On a toy quadcopter's clockwise rotors, this piece joins the steel shaft to a screwed-on propeller. Heights are from the top of the tube that holds the shaft's bushes, 4.4 mm across there. The shaft, 1.5 mm thick and knurled, ends at 4.35 mm. The piece stops 0.15 mm above the tube, and bears on it when a thumb pushes the rotor down with 50 N. The propeller's hub rests on it with a web 1 mm thick, whose underside is at 9.15 mm, and is held by a 1.4 x 4 mm thread-forming screw from above; the socket inside the hub is 4.6 mm in diameter at its mouth and 4.4 mm under the web, with two opposite flats that are 3.7 mm apart at the mouth and 3.5 mm under the web. It passes on 4.9 mN m. Anticlockwise drives have a 4.5 mm round stem with three flats, 1.8 mm from the axis and 120 degrees apart, and their propellers must not fit here. Two in each craft make 200,000 a year.

This stem has to carry torque, refuse the wrong propeller and act as a thrust face. Acetal slides well on the tube's end, grips a knurl and takes a thread-forming screw.

The stem is 4.5 mm round with two opposite flats, 3.6 mm apart. A hub made for three flats needs the stem cut back in three directions, and this one is full round in at least one of them, so it will not go on. The flats carry the torque, and the screw only holds the propeller down.

The height of 9 mm puts the top under the hub's web. From below, a bore of 1.45 mm and 4.2 mm depth presses onto the shaft. From above, a 1.1 mm pilot hole goes 3.7 mm deep, which leaves 0.7 mm under the screw's tip and a solid 1.1 mm between the two holes.

Under 50 N the lower face carries about 50 / 9 mm² = 6 MPa where it touches. The sides taper by 0.6 degrees toward the top, for the mould and for an easy start.

The part in CadQuery (millimetres):

```python
"""Adapter A. z = 0 is its lower face, 0.15 above the top of the tube."""

import math
import cadquery as cq

DRAFT = 1
SCREW_L = 4
PILOT_D = 1.1
TIP_ROOM = 0.7
PRESS = 0.05  # interference in the mouldings
LEAD_IN = 0.3
SHAFT_D = 1.5
ADAPTER_D = 4.5
ADAPTER_FLATS = 3.6
ADAPTER_H = 9
ADAPTER_GRIP = 4.2
HUB_WEB = 1

# The adapter's round with a flat toward +y and -y; it narrows toward the top.
x, y = math.sqrt(ADAPTER_D**2 - ADAPTER_FLATS**2) / 2, ADAPTER_FLATS / 2
stem = (
    cq.Workplane("XY")
    .moveTo(-x, -y)
    .lineTo(x, -y)
    .threePointArc((ADAPTER_D / 2, 0), (x, y))
    .lineTo(-x, y)
    .threePointArc((-ADAPTER_D / 2, 0), (-x, -y))
    .close()
    .extrude(ADAPTER_H, taper=DRAFT * 0.6)
    .faces(">Z")
    .chamfer(LEAD_IN)
)

r = (SHAFT_D - PRESS) / 2
seat = (
    cq.Workplane("XZ")
    .polyline([(0, 0), (r + 0.15, 0), (r, LEAD_IN), (r, ADAPTER_GRIP), (0, ADAPTER_GRIP)])
    .close()
    .revolve(360, (0, 0, 0), (0, 1, 0))
)
pilot = (
    cq.Workplane("XY", origin=(0, 0, ADAPTER_H))
    .circle(PILOT_D / 2)
    .extrude(HUB_WEB - SCREW_L - TIP_ROOM)
)

result = stem.cut(seat).cut(pilot)
```
